- Passes the torque of a robot's elbow from its shaft to one of the arm's two side rails. Positions run outward from the outer face of the shaft's bearing.
- Bearing: inner ring 30.4 mm across; the outer ring must not be touched.
- Shaft: 20 mm, ending at 31.5 mm, with a 6 × 28 mm key centred at 16 mm.
- A lip seal runs on a 30 mm diameter from 1 to 6 mm. On one of the arm's two sides an encoder ring of 30 mm bore sits from 9.5 to 20.5 mm, and its casing reaches 21 mm.
- Rail: from 29 to 34 mm, with a 30.3 mm bore. On a 48 mm circle it has four 5.5 mm holes and two reamed 5 mm holes, those two at right angles to the key.
- A cap fills the rail's bore from 32 mm on.
- Torque: 60 N m at peak, reversing. 80 a year.

Seal, encoder and bearing all ask for the same plain nose, 30 mm across, so it runs from the bearing out to 23 mm. Its end touches only the inner ring.

Between the encoder's casing and the rail there are 8 mm. A 58 mm flange takes 6 of them, and a 3 mm spigot guides the hub into the rail, with 0.15 mm of play all round; the dowels centre it. Four M5 threads hold the rail on. Two pressed 5 mm dowels carry the torque, so it doesn't depend on friction under the screws: 60 N m over 48 mm is 1,250 N each, or 64 MPa in shear.

The keyway is broached without play, because the load reverses. The key bears about 109 MPa at peak, and less than 2 mm of wall is left at the keyway's corners. Both speak for 7075 rather than 6061. The hub is turned from bar, drilled and anodised.

The model, in FreeCAD:

```python
"""Elbow hub. The right one also carries the encoder's rotor."""

import math
import FreeCAD as App
import Part
from FreeCAD import Vector

UP = Vector(0, 0, 1)
LEAD_IN = 0.5  # chamfer on seats, spigots and shaft ends
PRESS = 0.02  # grip of a bearing or a locating dowel
KEYS = {2: (2, 1.2, 1.0), 3: (3, 1.8, 1.4), 4: (4, 2.5, 1.8), 5: (5, 3, 2.3), 6: (6, 3.5, 2.8), 8: (7, 4, 3.3)}  # DIN 6885, by width: height, depth in the shaft, depth in the hub


def bolt_circle(diameter, count, z=0, start=45):
    turns = [math.radians(start + 360 * k / count) for k in range(count)]
    return [Vector(diameter / 2 * math.cos(t), diameter / 2 * math.sin(t), z) for t in turns]


def half_section(*corners):
    """The half section of a turned piece through corners (diameter, z) or (diameter, z, chamfer)."""
    points = [Vector(corner[0] / 2, 0, corner[1]) for corner in corners]
    outline = []
    for k, (point, corner) in enumerate(zip(points, corners)):
        neighbours = (points[k - 1], points[(k + 1) % len(points)])
        outline += [point + (other - point).normalize() * corner[2] for other in neighbours] if len(corner) > 2 else [point]
    return Part.Face(Part.makePolygon(outline + outline[:1]))


def drill(shape, places, diameter, depth):
    return shape.cut([Part.makeCylinder(diameter / 2, depth, place - UP * depth) for place in places])


def keyway(shape, bore, width, z0, z1):
    """A broached keyway on the +x side of a bore along z. Where the load reverses it is P9, without play."""
    return shape.cut(Part.makeBox(bore / 2 + KEYS[width][2], width, z1 - z0, Vector(0, -width / 2, z0)))


RAIL_X = 58
RAIL = 5
RAIL_OUT = RAIL_X + RAIL
JOINT_HUB = (58, 26)
JOINT_HUB_CIRCLE = 48
JOINT_HUB_FLANGE = 6
JOINT_HUB_SPIGOT = 3
ELBOW_BEARING = (25, 42, 9)  # bore, outside, width
ELBOW_SEAL = (30, 40, 5)
ELBOW_END = 20
ELBOW_KEYS = ((8, 36), (6, 28))
HUB_DOWEL = (5, 12)  # pressed into the hubs and reamed into the rails: they carry the joint's torque in shear
ELBOW_HUB_DOWELS = bolt_circle(JOINT_HUB_CIRCLE, 2, RAIL_OUT, 90)
GEARBOX_WIDE = 20
ELBOW_NOSE = GEARBOX_WIDE + ELBOW_BEARING[2]  # where a hub meets its bearing
bore = ELBOW_END
key = ELBOW_KEYS[1][0]
nose = ELBOW_SEAL[0]
reach = RAIL_X - JOINT_HUB_FLANGE - ELBOW_NOSE
dowels = ELBOW_HUB_DOWELS

outside, face = JOINT_HUB[0], reach + JOINT_HUB_FLANGE
end = face + JOINT_HUB_SPIGOT
profile = half_section((bore, 0, LEAD_IN), (nose, 0, LEAD_IN), (nose, reach), (outside, reach, LEAD_IN), (outside, face, LEAD_IN), (nose, face), (nose, end, LEAD_IN), (bore, end, LEAD_IN))
hub = profile.revolve(Vector(0, 0, 0), UP, 360)
hub = keyway(hub, bore, key, 0, end)
hub = drill(hub, bolt_circle(JOINT_HUB_CIRCLE, 4, face), 5, JOINT_HUB_FLANGE)
hub = drill(hub, [place + UP * (face - RAIL_OUT) for place in dowels], HUB_DOWEL[0] - PRESS, JOINT_HUB_FLANGE)

result = hub
Part.show(result)
```
